A spot lamp under a robot's camera lives in a round aluminium barrel, and needs a front end that holds its glass and can be taken off to change the lamp.

From the barrel's front shoulder, which is 56 mm across, a relief 46.4 mm across runs forward for 2 mm; an M48 × 1 male thread follows and ends at 9 mm. The lamp's reflector, 38 mm across, reaches 8 mm forward, and its beam must pass freely. The glass is 50 mm across and 3 mm thick, and is bedded in adhesive. Rain, hosing and knocks from a gloved hand are normal, at -20 to 50 °C. One lamp a robot, 150 a year.

Everything here is round, so I turn it from 6061-T6 bar in two chuckings. The bezel is 57 mm across, half a millimetre proud of the barrel all round, and 26 mm long.

The rear bore is 12 mm deep, with an M48 × 1 thread from 2 to 10 mm. The barrel's nose ends at 9, so the bezel pulls up on the shoulder and not on the nose. A 40 mm bore follows, wider than the reflector.

In front, a recess 51 mm across and 4 deep takes the glass with 0.5 mm of adhesive round it. The glass rests on 5 mm of a ledge 5.5 mm wide and lies 1 mm below the rim, so a knock meets metal first. The rim is 3 mm thick and its outer edge is rounded by 1.5 mm.

Shoulder and thread alone don't seal the bezel to the barrel: hosed water can creep past both to the lamp. So the rear bore begins with a counterbore 48.9 mm across and 2 mm deep, its mouth broken by 0.3 mm, which closes over a greased 46 × 1.5 mm EPDM O-ring in the barrel's relief. That leaves 1.25 mm for the 1.5 mm cord, a squeeze of 17%, and the barrel's thread still engages over its full 7 mm.

The part in build123d (millimetres):

```python
"""Lamp bezel."""

import math
from build123d import *

BARREL_D = 56
BARREL_THREAD = 48
NOSE_L = {-1: 48, 1: 26}
SEAL_BORE = (48.9, 2, 0.3)  # closes over the O-ring in the barrel's relief: diameter, depth, broken edge


def path(corners, close=False):
    """Lines through corners (x, y), rounded where a corner has a radius as its third number."""
    points, ends = [Vector(*c[:2]) for c in corners], []
    for k, (corner, p) in enumerate(zip(corners, points)):
        if len(corner) < 3 or not corner[2]:
            ends.append((p, None, p))
            continue
        a, b = (points[k - 1] - p).normalized(), (points[(k + 1) % len(points)] - p).normalized()
        half = math.acos(a.dot(b)) / 2
        leg = corner[2] / math.tan(half)
        ends.append((p + a * leg, p + (a + b).normalized() * corner[2] * (1 / math.sin(half) - 1), p + b * leg))
    edges = []
    for k, (start, mid, end) in enumerate(ends):
        if mid is not None:
            edges.append(Edge.make_three_point_arc(start, mid, end))
        onward = ends[(k + 1) % len(ends)][0]
        if (close or k + 1 < len(ends)) and (onward - end).length > 1e-6:
            edges.append(Edge.make_line(end, onward))
    return Wire(edges)


def area_of(corners):
    return sum(a[0] * b[1] - a[1] * b[0] for a, b in zip(corners, [*corners[1:], corners[0]])) / 2


def outline(corners):
    """The face inside a closed path."""
    return Face(path(corners if area_of(corners) > 0 else corners[::-1], close=True))


def turned(profile):
    """Revolves (radius, z) corners about z into the piece being built."""
    revolve(Plane.XZ * outline(profile), Axis.Z)


def nose_profile(side):
    """Screwed onto the barrel: the lamp's bezel (1) or the microphone's nose (-1)."""
    r, thread, length = BARREL_D / 2 + 0.5 * side, BARREL_THREAD / 2, NOSE_L[side]
    mouth = [(20, 12), (20, length - 4), (25.5, length - 4), (25.5, length)] if side > 0 else [(20, 12), (20, length - 12), (5, length - 12), (5, length - 4), (10, length - 4), (10, length)]
    return [(r, length, 1.5), (r, 0.8), (r - 0.8, 0), (thread, 0), (thread, 12), *mouth]


with BuildPart() as part:
    turned(nose_profile(1))
    bore, deep, broken = SEAL_BORE
    revolve(Plane.XZ * outline([(0, 0), (bore / 2 + broken, 0), (bore / 2, broken), (bore / 2, deep), (0, deep)]), Axis.Z, mode=Mode.SUBTRACT)

result = part.part
```
